What we need is the outlet grille and trim on the right flank of a pool robot. Datum: floor z = 0, front axle over y = 0, right side at negative x.

- It lies flush in a recess of the side shell, 2.05 mm deep, that runs from y = 61 round to the middle of the tail.
- A pump blows 160 l/min through a triangular opening with corners at y, z = (80, 208), (99, 135) and (171, 210). The jet should leave up and back, along the triangle's long side.
- A 12 mm test finger must not get through to the impeller.
- Fixed from inside, by 2.9 mm screws at (79, 175), seat x = -156.5, and (200, 148), seat x = -149.
- Sun and chlorinated water. 30,000 a year.

Five blades cross the opening parallel to its long side, which rises toward the tail at 46°, so they don't stand across the jet. They are 10.7 mm apart and 2.3 mm thick at the inner edge. That leaves gaps of 8.4 mm there, too narrow for the 12 mm finger. About 2,400 mm² stays open, and the water leaves at roughly 1.1 m/s.

The skin is 1.9 mm thick, a little less than the recess is deep, with a 0.3 mm seam round the edge, so it never stands proud. Two bosses with blind 2.3 mm pilots take the screws from inside and leave the outer face unbroken.

ASA holds its colour in sun and chlorine. Blades, bosses and edge all lie across the robot, so a plain two-part mould opens that way without slides.

The part in CadQuery (millimetres):

```python
"""Right panel."""

import math
import cadquery as cq
from cadquery import Vector

SKIN = 2.2  # shells and covers
SEAM = 0.3  # between two shells
DRAFT = 1
UP = (0, 0, 1)
OUT = (1, 0, 0)
SMALL_PILOT = 2.3
SMALL_BOSS = 6.2
WAIST = [(0, -43), (60, -41), (112, -31), (148, -6), (166, 32), (171, 86), (170, 150), (164, 214), (145, 262), (106, 290), (55, 302), (0, 305)]
SHOULDER = [(0, -54), (62, -51), (113, -38), (146, -11), (160, 30), (163, 86), (161, 150), (154, 213), (137, 255), (102, 281), (54, 292), (0, 295)]
SCOOP = [0, 0, 0, 0, 0, 0, 7, 17, 23, 23, 22, 22]  # depth of the V round the flanks and the tail
WAIST_LEVEL = (137, -0.08)
SCOOP_LEVELS = (147, -0.08), (183, 0), (205, 0.035)
SHOULDER_Z = 220
PANEL = [(61, 211.5), (80, 136.1), (330, 116.1), (330, 221)]
VENT, LOUVRES, LOUVRE_T, LOUVRE_X = [(80, 208), (99, 135), (171, 210)], 6, 1.8, 153
PANEL_SCREWS = [(79, 175, 156.5), (200, 148, 149)]  # y, z, and x of the seat


def peg(at, d, length, way=UP, draft=DRAFT):
    """A boss, pin or hole of diameter d at its root; it narrows by the draft (or widens, if that is negative)."""
    if not draft:
        return cq.Solid.makeCylinder(d / 2, length, Vector(at), Vector(way))
    return cq.Solid.makeCone(d / 2, d / 2 - length * math.tan(math.radians(draft)), length, Vector(at), Vector(way))


def outline(points, radius):
    return cq.Sketch().polygon([*points, points[0]]).vertices().fillet(radius)


def grown(points, by):
    """A convex polygon, counter-clockwise, with every side moved outward."""
    corners = [Vector(p) for p in points]
    normals = [(b - a).normalized().cross(Vector(UP)) for a, b in zip(corners, corners[1:] + corners[:1])]
    moved = [p + (m + n) * (by / (1 + m.dot(n))) for p, m, n in zip(corners, normals[-1:] + normals, normals)]
    return [(p.x, p.y) for p in moved]


def height(level, y):
    return level[0] + level[1] * y


def inset(plan, by):
    """The plan moved inward, by one size or by one for each point."""
    around = [Vector(-plan[1][0], plan[1][1]), *map(Vector, plan), Vector(-plan[-2][0], plan[-2][1])]
    depths = by if isinstance(by, list) else [by] * len(plan)
    moved = [p - (b - a).normalized().cross(Vector(UP)) * d for a, p, b, d in zip(around, around[1:], around[2:], depths)]
    return [(p.x, p.y) for p in moved]


def between(low, high, share):
    return [(a + (c - a) * share, b + (d - b) * share) for (a, b), (c, d) in zip(low, high)]


CREST = between(WAIST, SHOULDER, 1.42), (SHOULDER_Z + 40, 0)


def flank(by=0.0):
    """The left rear quarter of the body above the waist, with the V round flank and tail; rooms reach below the waist."""
    low, middle, top = SCOOP_LEVELS
    rows = [(WAIST, (WAIST_LEVEL[0] + SEAM - by, WAIST_LEVEL[1])), (between(WAIST, SHOULDER, 0.11), low), (inset(between(WAIST, SHOULDER, 0.6), SCOOP), middle),
            (between(WAIST, SHOULDER, 0.92), top), CREST]
    sections = []
    for plan, level in rows:
        points = [Vector(x, y, height(level, y)) for x, y in inset(plan, by)[4:]]
        points[-1] = points[-1] - Vector(by + 1, 0, 0)
        corners = [points[-1], Vector(points[-1].x, 20 - by, height(level, 20 - by)), Vector(points[0].x, 20 - by, height(level, 20 - by)), points[0]]
        tangents = [Vector(12, 52, 52 * level[1]), Vector(-54, 0.8, 0.8 * level[1])]
        curve = cq.Edge.makeSpline(points, tangents=tangents, parameters=list(range(len(points))), scale=False)
        sides = [cq.Edge.makeLine(a, b) for a, b in zip(corners, corners[1:])]
        sections.append(cq.Wire.assembleEdges([curve, *sides]))
    return cq.Workplane(obj=cq.Solid.makeLoft(sections, True))


def x_plane(x):
    """A plane across the robot, on which (y, z) are drawn."""
    return cq.Workplane("YZ", origin=(x, 0, 0))


def panel_prism(by=0.0):
    """The panel's outline, sized at x = 178 and drawn from the middle seam; it opens outward by the draft."""
    length = 178 - SEAM / 2
    root = by - length * math.tan(math.radians(0.55))
    return x_plane(SEAM / 2).placeSketch(outline(grown(PANEL, root), 12 + root)).extrude(length, taper=-0.55)


def vent_prism(by=0.0, x=140.0, draft=-DRAFT):
    return x_plane(x).placeSketch(outline(grown(VENT, by), 3 + by)).extrude(180 - x, taper=draft)


def louvres():
    """The blades, parallel to the vent's long side and evenly spaced; the jet leaves along them, outward, up and back."""
    corner, foot, tip = map(Vector, VENT)
    along = (tip - foot).normalized()
    across = Vector(UP).cross(along)
    pitch = (corner - foot).dot(across) / LOUVRES
    angle = math.degrees(math.atan2(along.y, along.x))
    return [
        x_plane(LOUVRE_X)
        .transformed(offset=foot + along * 60 + across * (k * pitch), rotate=(0, 0, angle))
        .rect(140, LOUVRE_T + 0.5)
        .extrude(20, taper=DRAFT)
        for k in range(1, LOUVRES)
    ]


def make_left_panel():
    opening = vent_prism(-1.5)
    for blade in louvres():
        opening = opening.cut(blade)

    room = flank(SKIN - 0.3).cut(vent_prism(0, LOUVRE_X))
    for y, z, x in PANEL_SCREWS:
        room = room.cut(cq.Workplane(obj=peg((x, y, z), SMALL_BOSS, 16, OUT, -DRAFT)))

    cover = flank().intersect(panel_prism(-SEAM)).cut(room).cut(opening)
    for y, z, x in PANEL_SCREWS:
        cover = cover.cut(cq.Workplane(obj=peg((x, y, z), SMALL_PILOT, 7.7, OUT, 0)))
    return cover


result = make_left_panel().mirror("YZ")
```
